A fuse tube on an outdoor 27 kV cutout, 22 mm outside and 12.5 mm inside, needs a head fitting that carries its cap, a load-break blade's bracket and the pull of a hook stick. From the tube's axis and top end, the cap (M22 x 1.5, 11 mm of thread) seats 22 mm up round a 10 mm rod, and the bracket lies on a plane 14 mm to one side, on two 3 mm rivets: one 21.5 mm behind and 0.5 mm up, the other 11 mm in front and 7 mm down, where the tube has a groove. A 12 mm prong pulls about 48 mm in front and may hang 200 N there, while a slam must end after 5 mm on a fixed plate 32 mm behind the axis that reaches down to 13 mm below the tube's top; we make 20,000 a year.

Cap, bracket, hook and stop all meet on one tube end, so I investment cast the barrel, pull ring, rear lug and rivet bosses in one piece of brass. The neck is then turned and threaded and the rivet holes drilled.

The 22.3 mm bore leaves 0.15 mm all round for cement, inside a wall of 2.85 mm. The front rivet's hole breaks into the bore, so the rivet lies in the tube's groove and pins it. The neck's 13 mm bore is no narrower than the tube's and passes the rod. 

The ring is 28.4 mm clear, for a 12 mm prong. Its 5 mm section is the weak point: as an open hook it would see 200 x 16.7 / 12.3 = 272 MPa, too much for cast brass. Closed, it shares the load between two sides, which a test must prove. The lug reaches 27 mm back, 5 mm short of the plate.

The part in build123d (millimetres):

```python
"""Upper ferrule.

The origin is on the tube's axis at the barrel's lower end, 28 mm below the tube's top end.
Z points up, X to the front, where the pull ring is, and the blade's bracket (the carrier) lies on the -Y side.
"""

from build123d import *

TUBE_X = 160
CHUTE = Vector(106, -32, 455)
TUBE_D, TUBE_Z, TUBE_L = 22, 37, 301
BOND = 0.3
FERRULE_D = 28
FERRULE_Z = 310
BARREL_L = 34
NECK_L = 16
UPPER_PINS = 21
CROSS_PIN_D = 3
THREAD_D = 22
RELIEF_D = 19.6
RELIEF_W = 3
NECK_BORE = 13
RING, RING_R, RING_WIRE = (47.5, 1.5), 16.7, 5
BLADE = Vector(149, CHUTE.Y, 325)
CARRIER_RIVETS, BOSS_D, BOSS_L = [(-10.5, 13.5), (TUBE_X + TUBE_D / 2 - BLADE.X, FERRULE_Z + UPPER_PINS - BLADE.Z)], 9, 26  # the second also pins the tube
CARRIER_HOLE = CROSS_PIN_D + 0.1
HEEL_X, HEEL_T = 27, 5  # the ferrule's rear lug, behind the carrier
UP = (Align.CENTER, Align.CENTER, Align.MIN)
CUT = Mode.SUBTRACT


def polar(r, angle):
    return Vector(r, 0).rotate(Axis.Z, angle)


def rounded_line(corners, close=False):
    radii = [c[2] if len(c) > 2 else 0 for c in map(tuple, corners)]
    with BuildLine(mode=Mode.PRIVATE) as line:
        FilletPolyline([tuple(c)[:2] for c in corners], radius=radii if close else radii[1:-1], close=close)
    return line.wire()


def outline(corners):
    face = Face(rounded_line(corners, close=True))
    return face if face.normal_at().Z > 0 else -face


def prism(corners, width):
    """An outline in XZ, drawn out evenly to both sides."""
    return Solid.extrude(Plane.XZ.offset(width / 2) * outline(corners), (0, width, 0))


def turned(corners):
    return Solid.revolve(Plane.XZ * outline(corners), 360, Axis.Z)


CARRIER = Plane.XZ.shift_origin((BLADE.X - TUBE_X, 0, BLADE.Z - FERRULE_Z)).offset(FERRULE_D / 2)  # the carrier's seat on the upper ferrule


def upper_casting():
    """The upper ferrule without its neck and holes."""
    with BuildPart(mode=Mode.PRIVATE) as casting:
        add(turned([(0, 0), (FERRULE_D / 2, 0, 1), (FERRULE_D / 2, BARREL_L, 2), (0, BARREL_L)]))
        add(prism([(10, 3), (RING[0] - RING_R, 3), Vector(RING) + polar(RING_R, 150), Vector(RING) + polar(RING_R, 125), (10, BARREL_L)], 3.5))
        with Locations(Plane.XZ * Pos(RING)):
            Torus(RING_R, RING_WIRE / 2)
        add(prism([(-10, 7), (-22, 7, 5), (-HEEL_X, 14, 4), (-HEEL_X, 17.5, 3), (-24, 22.5, 4), (-24, 30), (-10, 30)], HEEL_T))
        with BuildSketch(CARRIER):
            with Locations(CARRIER_RIVETS):
                Circle(BOSS_D / 2)
        extrude(amount=-BOSS_L)
        Cylinder((TUBE_D + BOND) / 2, TUBE_Z + TUBE_L - FERRULE_Z, align=UP, mode=CUT)
    return casting.part


top, relief = BARREL_L + NECK_L, BARREL_L + RELIEF_W
with BuildPart() as ferrule:
    add(upper_casting())
    add(turned([(0, BARREL_L), (RELIEF_D / 2, BARREL_L), (RELIEF_D / 2, relief), (THREAD_D / 2, relief), (THREAD_D / 2, top - 1), (THREAD_D / 2 - 1, top), (0, top)]))
    Hole(NECK_BORE / 2)
    with Locations(CARRIER), Locations(CARRIER_RIVETS):
        Hole(CARRIER_HOLE / 2)

result = ferrule.part
```
